The cab of a toy fire engine has lamps that must flash visibly through its front window, while the circuit board behind them should hardly show. The opening, in an ABS wall 1.5 mm thick, is 55.6 mm wide and 21.3 mm high along the wall's slope; measured from its centre, the wall's inner face stays flat to 29 mm at each side and 12 mm above and below, and the lamp board's edge comes within about 2 mm of that face. The window goes in from inside the cab, must find its own place for cementing and must not be pushed out by a child's finger, and 100,000 are needed a year.

Smoked polystyrene lets the lamps shine through and hides the unlit board. It is clear, stiff and easily cemented to ABS, and a moulded pane can carry its own locating features.

The pane is flat and 1.2 mm thick, which keeps it off the lamp board. It measures 57.4 × 23.2 mm, so it overlaps the opening by about 0.9 mm all round. That rim takes the cement. Because the pane sits behind the wall, a finger pressing from outside can push it only against the cement, so the joint runs round all four sides. A wider rim would meet the cab's rounded corners.

Four low catches, 0.8 mm high, stand just inside the edges of the opening with 0.2 to 0.3 mm of play. They centre the pane while the cement sets and end below the wall's outer face. The gate is on an edge that the wall hides.

CAD program (CadQuery, mm):

```python
"""Windscreen. Flat pane; y runs up its slope."""

import cadquery as cq

WINDSCREEN_HALF = 27.8
PANE = 1.2

result = (
    cq.Workplane("XY")
    .rect(2 * (WINDSCREEN_HALF + 0.9), 2 * 11.6)
    .extrude(PANE)
    .edges("|Z")
    .fillet(1)
)

# catches that locate it in its opening
catch_x = WINDSCREEN_HALF - 0.85
catch_y = 9.65
long_catches = (
    cq.Workplane("XY")
    .pushPoints([(0, catch_y), (0, -catch_y)])
    .rect(8, 1.3)
    .extrude(-0.8, taper=10)
)
end_catches = (
    cq.Workplane("XY")
    .pushPoints([(catch_x, 0), (-catch_x, 0)])
    .rect(1.3, 8)
    .extrude(-0.8, taper=10)
)

result = result.union(long_catches).union(end_catches)
```
